A field rover's wheel has a rim split at its mid-plane, so that a stiff 300/580-16 tubeless tyre can go on. This is the outboard half. Datum: the mid-plane.

- Tyre: needs a 16 × 10.5 J rim with humps, so bead seats of 405.6 mm diameter, and flanges 133 mm from the mid-plane that rise to 441 mm.
- Wheel centre: a disc 395 mm across, inside this half, 3 mm from the mid-plane, with a 4 mm chamfer round its inboard edge. It has 15 M6 threads and two 8 mm dowels, all on a 368 mm circle. The screws come through both rim halves from inboard.
- Valve: snap-in, for an 11.5 mm hole, midway between two of the wheel centre's five spokes. One screw lies on the middle of a spoke.
- Load: 3 kN upright and 2.1 kN sideways, at low tyre pressure.
- Sixteen a year; one modest forming tool is affordable.

A split rim needs no drop well, so the profile can be a plain barrel that comes off a single mandrel, all but its hump. Inside, the hump is 1.2 mm wider in radius than the sheet outboard of it and would lock on a solid mandrel, so it is rolled outward afterwards, between beading rolls. Spinning suits sixteen a year, and soft 5052 sheet, 3 mm thick, takes the bends.

At the mid-plane a flat flange turns inward to a 350 mm hole. It lies between the other half and the wheel centre, and carries the 15 screw holes and two dowel holes. The 9 mm bend beside it leaves a valley at the seam for a bead of sealant. Its inside radius of 6 mm begins 192 mm from the axis. With a 4 mm chamfer the wheel centre's flat face reaches 193.5 mm, and the disc would stand on the bend, 0.2 mm off the flange. So the wheel centre's designer is asked for a 6 mm chamfer: the face then ends at 191.5 mm, still 3.5 mm outside the dowel holes, and lies flat on the flange. A 7.5 mm bend would clear the 4 mm chamfer too, but would take 30% of the sealant's valley.

The barrel is 402 mm across. Near the tyre's bead it rises 1.25 mm into a hump that keeps the bead from slipping inward. Then come a 21 mm seat at about 5° and the rolled flange. The valve hole is drilled through the barrel, 50 mm from the mid-plane.

CAD program (CadQuery, mm):

```python
"""Outer rim half."""

import math
import cadquery as cq

CLEAR = {3: 3.4, 4: 4.5, 5: 5.5, 6: 6.6, 8: 9, 10: 11, 12: 13.5}
EASY = 0.1  # the dowels' play in their holes
RIM_R, RIM_LIP_R, RIM_DEPTH, RIM_FLARE, RIM_ROLL = 202.8, 220.3, 10.5 * 25.4 / 2, 6.5, 9.5  # rim 16 x 10.5 J H2 to ETRTO
RIM_HOLE_R, RIM_BARREL_R, RIM_HUMP_R, RIM_SEAT, RIM_T, RIM_BEND = 175, 201, 202.5, 21, 3, 9
RIM = [(RIM_HOLE_R, 0), (RIM_BARREL_R, 0, RIM_BEND), (RIM_BARREL_R, RIM_DEPTH - RIM_SEAT - 12, 6), (RIM_HUMP_R, RIM_DEPTH - RIM_SEAT - 5, 8), (RIM_BARREL_R, RIM_DEPTH - RIM_SEAT, 6),
       (RIM_R, RIM_DEPTH, RIM_FLARE), (RIM_LIP_R, RIM_DEPTH, RIM_ROLL), (RIM_LIP_R, RIM_DEPTH + 12)]  # the tyre's side
RIM_PCD = 368
RIM_SCREW_COUNT = 15
VALVE_HOLE = 11.5
VALVE_Z = 50
SPOKES = 5


def ring(diameter, count, start=0):
    return [(diameter / 2 * math.cos(a), diameter / 2 * math.sin(a)) for a in (math.radians(start + 360 * k / count) for k in range(count))]


def strip(corners, thickness):
    """The section of a bent sheet that lies to the left of a line through corners (x, y) or (x, y, radius)."""
    points = [cq.Vector(*corner[:2]) for corner in corners]
    ways = [(b - a).normalized() for a, b in zip(points, points[1:])]
    lefts = [cq.Vector(-way.y, way.x) for way in ways]
    turns = list(zip(lefts[:1] + lefts, lefts + lefts[-1:]))
    backs = [p + (a + b) * (thickness / (1 + a.dot(b))) for p, (a, b) in zip(points, turns)]
    sketch = cq.Sketch().polygon([*points, *backs[::-1], points[0]])
    for corner, point, back, (a, b) in list(zip(corners, points, backs, turns))[1:-1]:
        back_radius = corner[2] - math.copysign(thickness, a.cross(b).z)
        for place, radius in ((point, corner[2]), (back, back_radius)):
            sketch = sketch.reset().vertices(cq.selectors.NearestToPointSelector(place.toTuple())).fillet(radius)
    return sketch.reset()


RIM_SCREWS, RIM_DOWELS = ring(RIM_PCD, RIM_SCREW_COUNT), ring(RIM_PCD, 2, 90 / RIM_SCREW_COUNT)
VALVE_ANGLE = math.pi / SPOKES
VALVE_WAY = cq.Vector(math.cos(VALVE_ANGLE), math.sin(VALVE_ANGLE), 0)
VALVE = cq.Plane(origin=VALVE_WAY * (RIM_BARREL_R + RIM_T) + cq.Vector(0, 0, VALVE_Z), xDir=(0, 0, 1), normal=VALVE_WAY)


def make_rim_half():
    """z = 0 lies on the other half."""
    rim = cq.Workplane("XZ").placeSketch(strip(RIM, RIM_T)).revolve(360, (0, 0, 0), (0, 1, 0))
    for diameter, points in ((CLEAR[6], RIM_SCREWS), (8 + EASY, RIM_DOWELS)):
        holes = cq.Workplane("XY").pushPoints(points).circle(diameter / 2).extrude(RIM_T)
        rim = rim.cut(holes)
    return rim


valve_hole = cq.Workplane(VALVE).circle(VALVE_HOLE / 2).extrude(-3 * RIM_T)

result = make_rim_half().cut(valve_hole)
```
